Warm air leaves the robot's equipment box through an opening in each side wall, 112 x 18 mm. We need something over it that lets the air out and keeps rain from running in.

The wall is upright 2 mm aluminium, 72 mm high, and the opening's middle is 36 mm above its foot. Around that middle the wall has four M4 threads, on 131 mm along and 13 mm up.

The same part must hold a film antenna, 90 x 12 x 0.5 mm, for 2.4 GHz. The box is metal and shields radio, so the antenna has to sit outside it with nothing metallic in front. Keep within 15 mm of the wall, as people brush past. Light rain, sun and dust; 200 a year, and no budget for a tool.

Metal in front of the antenna is ruled out, and a mould doesn't pay for 200 covers a year. So it is printed in PA12 powder, hollow side up, and dyed black.

The cover is a hood of 144 x 26 mm that stands 9 mm off the wall. Its top and front are 2.5 mm thick and it is open underneath, so rain runs over it while air turns down and out. The way out is 116 x 6.5 mm, or 754 mm². That is less than the opening itself, the price of a flat cover.

The film antenna is stuck to the inside of the front. The two ends are solid for 14 mm and carry the four 4.5 mm screw holes, so the screws can't crush the hollow. A facet of 3 mm along the top front edge sheds water and leaves 1.4 mm of wall there, and a small tab below the front lets it drip off clear of the opening.

Rain running down the wall collects on the flat top, and what creeps behind an unsealed top comes out only 1.5 mm above the opening and can run in. So each cover, once screwed on, gets a 3 mm bead of neutral-cure silicone in the corner between its top and the wall, along the full 144 mm. To take a cover off, the bead has to be cut, and a fresh one laid afterwards.

The model, in CadQuery:

```python
"""Side cover. A hood over the air outlet, with a drip tab; it is open underneath, toward -Y.
Y points up and Z out of the wall; the origin is on the wall's outer face, at the opening's middle.
Once it is screwed on, a bead of silicone seals its top to the wall."""

import cadquery as cq

CLEAR = {3: 3.4, 4: 4.5, 5: 5.5, 6: 6.6}
COVER_L = 144
COVER_H = 26
COVER_T = 9
COVER_HOLES = (131, 13)
COVER_FACET, COVER_TAB, COVER_TAB_X = 3, (22, 3), 16
COVER_WALL = 2.5
ON = (True, True, False)


hollow, top = COVER_L - 28, COVER_H / 2
cover = (
    cq.Workplane("XY")
    .box(COVER_L, COVER_H, COVER_T, centered=ON)
    .edges("|Z").fillet(2)
    .faces(">Z").edges().chamfer(1)
)
facet = (
    cq.Workplane("YZ")
    .polyline([(top - COVER_FACET, COVER_T), (top, COVER_T - COVER_FACET), (top, COVER_T)])
    .close()
    .extrude(hollow / 2, both=True)
)
cavity = (
    cq.Workplane("XY", origin=(0, -COVER_WALL, 0))
    .box(hollow, COVER_H, COVER_T - COVER_WALL, centered=ON)
)
tab = (
    cq.Workplane("XY", origin=(COVER_TAB_X, -top - COVER_TAB[1], COVER_T - COVER_WALL))
    .box(*COVER_TAB, COVER_WALL - 1, centered=(True, False, False))
)
cover = (
    cover.cut(facet).cut(cavity).union(tab)
    .faces(">Z").workplane(origin=(0, 0, COVER_T))
    .rarray(*COVER_HOLES, 2, 2)
    .hole(CLEAR[4])
)

result = cover
```
